Inside a gripper, a motor drives a worm that meshes with a wheel on each side, and this part keeps motor and worm in line. The datum is the worm's axis at the motor's face. The motor is Ø32 with a Ø16 pilot and two M2.5 threads on Ø23. The worm's lower end runs in a 5 × 16 × 5 ball bearing, from 42 to 47 mm below the datum, which is pushed down with up to 295 N. The wheels are Ø29.1 and 6 mm thick, with axes 28 mm down and 20 mm to either side; they must turn freely. The body offers two pads 20 mm behind the axis, with M3 screws 14 and 34 mm down, and its floor is 50.9 mm down. Each year takes 1,000.

Pilot and bearing seat must share one axis, and the wheels need the space between them. That makes a C: a 5 mm plate under the motor, a 5 mm spine at the back and a lug for the bearing. I mill it from 6061-T6, outline from the side, then finish both bores in line.

It is 22 mm wide. The lug is 7.5 mm thick; its seat is 5 deep, and the 2.5 mm floor below takes the thrust. The 295 N act 17.5 mm from the spine's middle, so the spine bends with 5.2 N m. Across the lower screw hole, where 19 mm of width is left, that is about 65 MPa, well inside the alloy.

The motor's screws sit between plate and lug, where no driver fits. Two Ø4 holes through the lug, in line with them, let a key in from below.

CAD program (build123d, mm):

```python
"""Worm frame. The origin lies on the worm's axis, 46 above the motor's face; z points up and x to the front."""

import math
from types import SimpleNamespace as Sizes
from build123d import *

PITCH = {2: 0.4, 2.5: 0.45, 3: 0.5, 4: 0.7, 5: 0.8, 6: 1, 12: 1, 20: 1}
CLEAR = {2: 2.4, 2.5: 2.9, 3: 3.4, 4: 4.5, 5: 5.5, 6: 6.6}
BEARING_FIT = 0.02
GRIP_MOTOR_D = 32
GRIP_MOTOR_Z = 46
GRIP_MOTOR_PILOT = 16
GRIP_MOTOR_PCD = 23
FRAME_W, FRAME_T, FRAME_BACK, FRAME_LUG, WORM_BEARING = 22, 5, 20, (88, 95.5), (16, 5)
FRAME_SCREWS = (60, 80)


def polar(r, angle, z=0):
    return Vector(r * math.cos(math.radians(angle)), r * math.sin(math.radians(angle)), z)


def chamfered(profile):
    """Corners (diameter, z) of a turned section; a third number chamfers that corner."""
    corners, out = [Vector(c[0] / 2, c[1]) for c in profile], []
    for k, (corner, p) in enumerate(zip(profile, corners)):
        out += [p + (corners[n % len(corners)] - p).normalized() * corner[2] for n in (k - 1, k + 1)] if len(corner) > 2 else [p]
    return [(p.X, p.Y) for p in out]


def half_section(profile):
    return Face(Wire.make_polygon([(r, 0, z) for r, z in chamfered(profile)]))


def outline(corners, plane=Plane.XY):
    """A face through corners (x, y); a third number rounds that corner."""
    points, runs = [Vector(c[0], c[1]) for c in corners], []
    for k, (corner, p) in enumerate(zip(corners, points)):
        runs.append(rounded(points[k - 1], p, points[(k + 1) % len(points)], corner[2]) if len(corner) > 2 else (p,))
    edges = []
    for run, after in zip(runs, runs[1:] + runs[:1]):
        edges += [Edge.make_three_point_arc(*run)] if len(run) > 1 else []
        edges += [Edge.make_line(run[-1], after[0])] if (run[-1] - after[0]).length > 1e-6 else []
    return plane * Face(Wire(edges))


def rounded(before, corner, after, radius):
    """Start, middle and end of the arc that rounds a corner."""
    a, b = (before - corner).normalized(), (after - corner).normalized()
    half = math.radians(a.get_angle(b)) / 2
    return corner + a * radius / math.tan(half), corner + (a + b).normalized() * (radius / math.sin(half) - radius), corner + b * radius / math.tan(half)


def hole(at, way, d, depth, tap=None, tap_depth=0, sink=None, head=None, ream=False):
    """A drilled hole; depth is to the drill's shoulder, sink a countersink's diameter, head a counterbore's diameter and depth."""
    return Sizes(at=Vector(at), way=Vector(way).normalized(), d=d, depth=depth, tap=tap, tap_depth=tap_depth, sink=sink, head=head, ream=ream)


def tapped(at, way, size, depth):
    return hole(at, way, round(size - PITCH[size], 2), depth + 2 * PITCH[size], tap=size, tap_depth=depth)


def drilled(holes):
    """The solids that a list of holes takes away."""
    cutters = []
    for h in holes:
        mouth = h.tap or h.d
        wall = [(h.sink + 1, -0.5), (mouth, (h.sink - mouth) / 2)] if h.sink else [(h.head[0], -0.5), h.head, (mouth, h.head[1])] if h.head else [(mouth, -0.5)]
        wall += [(mouth, h.tap_depth), (h.d, h.tap_depth)] if h.tap else []
        section = half_section([(0, -0.5), *wall, (h.d, h.depth), (0, h.depth + 0.3 * h.d)])
        cutters.append(Plane(h.at, z_dir=h.way).location * Solid.revolve(section, 360, Axis.Z))
    return cutters


UP = Vector(0, 0, 1)
DOWN = Vector(0, 0, -1)


def worm_frame_outline():
    """Seen from the side, in x and z"""
    top, spine, reach = -GRIP_MOTOR_Z, FRAME_T - FRAME_BACK, GRIP_MOTOR_D / 2
    return outline([(-FRAME_BACK, top, 1), (-FRAME_BACK, -FRAME_LUG[1], 1), (12, -FRAME_LUG[1], 1), (12, -FRAME_LUG[0], 1), (spine, -FRAME_LUG[0], 3.5),
                    (spine, top - FRAME_T, 3.5), (reach, top - FRAME_T, 1), (reach, top, 1)])


GRIP_MOTOR_TURNS = (40, 220)


def worm_frame_holes():
    top = Vector(0, 0, -GRIP_MOTOR_Z)
    holes = [hole(top, DOWN, GRIP_MOTOR_PILOT, FRAME_T + 2, ream=True),
             hole((0, 0, -FRAME_LUG[0]), DOWN, 12, 9, head=(WORM_BEARING[0] - BEARING_FIT / 2, WORM_BEARING[1]))]  # the seat's floor takes the worm's thrust
    holes += [hole(polar(GRIP_MOTOR_PCD / 2, a, -z), way, d, 9) for a in GRIP_MOTOR_TURNS for z, way, d in ((GRIP_MOTOR_Z, DOWN, CLEAR[2.5]), (FRAME_LUG[1], UP, 4))]  # screws, and the key's way
    return holes + [tapped((-FRAME_BACK, 0, -z), (1, 0, 0), 3, FRAME_T + 1.5) for z in FRAME_SCREWS]


with BuildPart() as frame:
    extrude(Plane.XZ * worm_frame_outline(), amount=FRAME_W / 2, both=True)
    add(drilled(worm_frame_holes()), mode=Mode.SUBTRACT)

result = frame.part
```
